Design the lower half of the housing at the end of a drone arm. It holds the speed controller, cools it, and helps clamp the housing on the arm. Datum: rotor axis crossing the arm axis, x outward, depths downward from the joint with the upper half.

The arm tube is 38 mm across and ends at x = −82. Four M4 screws come down through the upper half at x = −127 and −113, y = ±25.5. Two M3 screws go up into it at y = ±42, x = 0. The controller, 60 × 46 × 12 mm, lies at x = −7 and is bonded down. A lamp lens looks outward near x = 53: its cap is 40 × 10 mm and its flange 44 × 11.6, centred 5.8 mm deep.

A gust lifts the rotor with 147 N; the motor's torque peaks at 5.7 N m. Expect constant spray, and water inside. 1,800 a year.

At 1,800 a year a die pays, and cast A380 carries the controller's heat straight into the fins. All but the drilled holes forms in one straight pull, with 3° of draft on the body and 2 mm walls there.

- The body is a teardrop of 48 mm radius and 15 mm deep, which leaves 13 mm for the 12 mm controller.
- Fourteen fins, 4 mm high and 2 thick, stand across the floor. The row leaves out x = 0.
- The tube's seat is a half round with a 2.5 mm wall and outer ribs. Its joint face lies 0.5 mm back, so the four M4 screws squeeze the tube before the halves meet. They thread into pads 7.5 mm deep.
- The lamp's window runs up to the joint, so the die needs no side core for it.
- A 3 mm hole at x = −60 drains the water.

CAD program (FreeCAD, mm):

```python
"""Pod bottom, drawn upside down: z is the depth below the joint. Only LENS_Z is counted upward."""

import FreeCAD as App
import Part
from FreeCAD import Vector
from math import asin, atan2, cos, hypot, pi, radians, sin, sqrt, tan

CLEAR = {3: 3.4, 4: 4.5, 5: 5.5, 6: 6.6, 8: 9}  # ISO 273 medium clearance holes
TUBE_D = 38
POD_R, POD_TAIL_X, POD_TAIL_R = 48, -54, 26
POD_TOP, POD_FLOOR, POD_WALL, POD_DRAFT, POD_EDGE_R = 20, 15, 2, 3, 1.5
POD_MOUTH, POD_STOP, SADDLE_R, POD_SLIT = -140, -82, 21.5, 0.5
RIB_XS, RIB_H = (-136, -102, -96, -90, -84, -78, -72, -66), 2.5
FIN_XS, FIN_H, FIN_T = (-42, -36, -30, -24, -18, -12, -6, 6, 12, 18, 24, 30, 36, 42), 4, 2
NOSE_X, NOSE_HALF = 55, 28
POD_CLAMP_SCREWS = [(x, y) for x in (-127, -113) for y in (-25.5, 25.5)]
POD_PAD_H, POD_PAD = 6, (14, 13)
POD_SCREWS = [(0, -42), (0, 42)]
POD_BOSS_D = 7
POD_DRAIN_X, POD_DRAIN_D = -60, 3  # at the lowest point of pod and tube
LENS_W = 40
LENS_H = 10
LENS_Z = -5.8
POD_SLOPE = tan(radians(POD_DRAFT))

X_AXIS, Z_AXIS = Vector(1, 0, 0), Vector(0, 0, 1)


def polygon_face(points):
    return Part.Face(Part.makePolygon(points + points[:1]))


def half_section(points):
    """The section of a turned piece, from (radius, station) corners, about X."""
    # drawn below the axis, so that the seam stays clear of the pod
    return polygon_face([Vector(s, 0, -r) for r, s in points])


def belt(discs, z):
    """The outline of a belt drawn anticlockwise round discs (x, y, radius)."""
    normals = [atan2(b[1] - a[1], b[0] - a[0]) - pi / 2 + asin((a[2] - b[2]) / hypot(b[0] - a[0], b[1] - a[1])) for a, b in zip(discs, discs[1:] + discs[:1])]
    rim = lambda disc, t: Vector(disc[0] + disc[2] * cos(t), disc[1] + disc[2] * sin(t), z)
    edges = []
    for k, disc in enumerate(discs):
        start, end = normals[k - 1], normals[k]
        edges.append(Part.Arc(rim(disc, start), rim(disc, start + (end - start) % (2 * pi) / 2), rim(disc, end)).toShape())
        edges.append(Part.LineSegment(rim(disc, end), rim(discs[(k + 1) % len(discs)], end)).toShape())
    return Part.Wire(edges)


def pod_plan(z, inset):
    lean = z * POD_SLOPE + inset
    return belt([(0, 0, POD_R - lean), (POD_TAIL_X + 0.3 * z, 0, POD_TAIL_R - lean - 0.3 * z)], z)


def nose_plan(z, inset):
    lean = z * POD_SLOPE + inset
    front, half, r = NOSE_X - lean, NOSE_HALF - lean, 5 - inset - z * POD_SLOPE
    return belt([(front - r, -half + r, r), (front - r, half - r, r), (20, half - r, r), (20, -half + r, r)], z)


def pod_body(inset):
    """The teardrop and the lamp nose of a pod half: its outside, or with a wall's inset its room."""
    height, start = POD_FLOOR - inset, -1 if inset else 0
    body = Part.makeLoft([pod_plan(start, inset), pod_plan(height, inset)], True, True)
    rim = [e for e in body.Edges if abs(e.CenterOfMass.z - height) < 0.01]
    body = body.makeFillet(POD_EDGE_R - inset / 4, rim)
    nose = Part.makeLoft([nose_plan(start, inset), nose_plan(height, inset)], True, True)
    return body.fuse(nose).removeSplitter()


def tapered_pad(x, y, length, width, z, height):
    r, lean = width / 2, abs(height) * POD_SLOPE
    ends = lambda r, z: belt([(x - length / 2, y, r), (x + length / 2, y, r)], z)
    return Part.makeLoft([ends(r, z), ends(r - lean, z + height)], True, True)


def pod_skin():
    """The solid outside of a pod half."""
    ribs = [corner for x in RIB_XS for corner in ((SADDLE_R, x - 1.5), (SADDLE_R + RIB_H, x - 0.8), (SADDLE_R + RIB_H, x + 0.8), (SADDLE_R, x + 1.5))]
    saddle = [(0, POD_MOUTH - 4), (SADDLE_R, POD_MOUTH + 0.5), *ribs, (SADDLE_R, -50), (POD_FLOOR - 3, -42), (0, -40)]
    pad_x, pad_y = (POD_CLAMP_SCREWS[0][0] + POD_CLAMP_SCREWS[2][0]) / 2, POD_CLAMP_SCREWS[1][1]
    skin = half_section(saddle).revolve(Vector(), X_AXIS, 360)
    skin = skin.common(Part.makeBox(200, 100, 50, Vector(-150, -50, 0)))
    skin = skin.fuse(pod_body(0)).removeSplitter()
    pads = [tapered_pad(pad_x, side * (pad_y - 1.5), *POD_PAD, 0, POD_PAD_H + 2) for side in (-1, 1)]
    fins = []
    for x in FIN_XS:
        half = sqrt((POD_R - 2.5) ** 2 - x ** 2) if x > -20 else (POD_R - 2.5) * 1.2 + 0.66 * x
        fin = tapered_pad(0, 0, 2 * half - FIN_T, FIN_T, POD_FLOOR - 0.5, FIN_H + 0.5)
        fins.append(fin.rotated(Vector(), Z_AXIS, 90).translated(Vector(x, 0, 0)))
    return skin.multiFuse(pads + fins).removeSplitter()


def pod_room():
    """All that the core forms: tube seat, controller room and the window of the lens."""
    seat = [(0, POD_MOUTH - 5), (TUBE_D / 2 + 1, POD_MOUTH - 5), (TUBE_D / 2 + 1, POD_MOUTH), (TUBE_D / 2, POD_MOUTH + 1), (TUBE_D / 2, POD_STOP), (TUBE_D / 2 - 2, POD_STOP + 1), (TUBE_D / 2 - 2, -56), (13, -46), (0, -44)]
    room = half_section(seat).revolve(Vector(), X_AXIS, 360)
    room = room.fuse(pod_body(POD_WALL)).removeSplitter()
    for x, y in POD_SCREWS:
        boss = tapered_pad(5, 0, 10, POD_BOSS_D + 2 * POD_TOP * POD_SLOPE, POD_TOP, -POD_TOP - 2)
        room = room.cut(boss.rotated(Vector(), Z_AXIS, 90 if y > 0 else -90).translated(Vector(x, y, 0)))
    half, deep = LENS_W / 2 + 0.3, -LENS_Z + LENS_H / 2 + 0.3
    window = polygon_face([Vector(NOSE_X - 6, y, z) for y, z in ((-half - 0.7, -1), (half + 0.7, -1), (half, deep), (-half, deep))])
    window = window.extrude(Vector(10, 0, 0))
    # the clamp's slit
    slit = polygon_face([Vector(x, -35, z) for x, z in ((POD_MOUTH - 5, -1), (POD_STOP + 1, -1), (POD_STOP, POD_SLIT), (POD_MOUTH - 5, POD_SLIT))])
    slit = slit.extrude(Vector(0, 70, 0))
    return room.fuse(window).fuse(slit).removeSplitter()


def hole(x, y, d):
    return Part.makeCylinder(d / 2, 40, Vector(x, y, -5))


pod = pod_skin().cut(pod_room())
holes = [hole(x, y, 4) for x, y in POD_CLAMP_SCREWS]
holes += [hole(x, y, CLEAR[3]) for x, y in POD_SCREWS]
holes.append(hole(POD_DRAIN_X, 0, POD_DRAIN_D))
for drill in holes:
    pod = pod.cut(drill)

result = pod.removeSplitter()
Part.show(result)
```
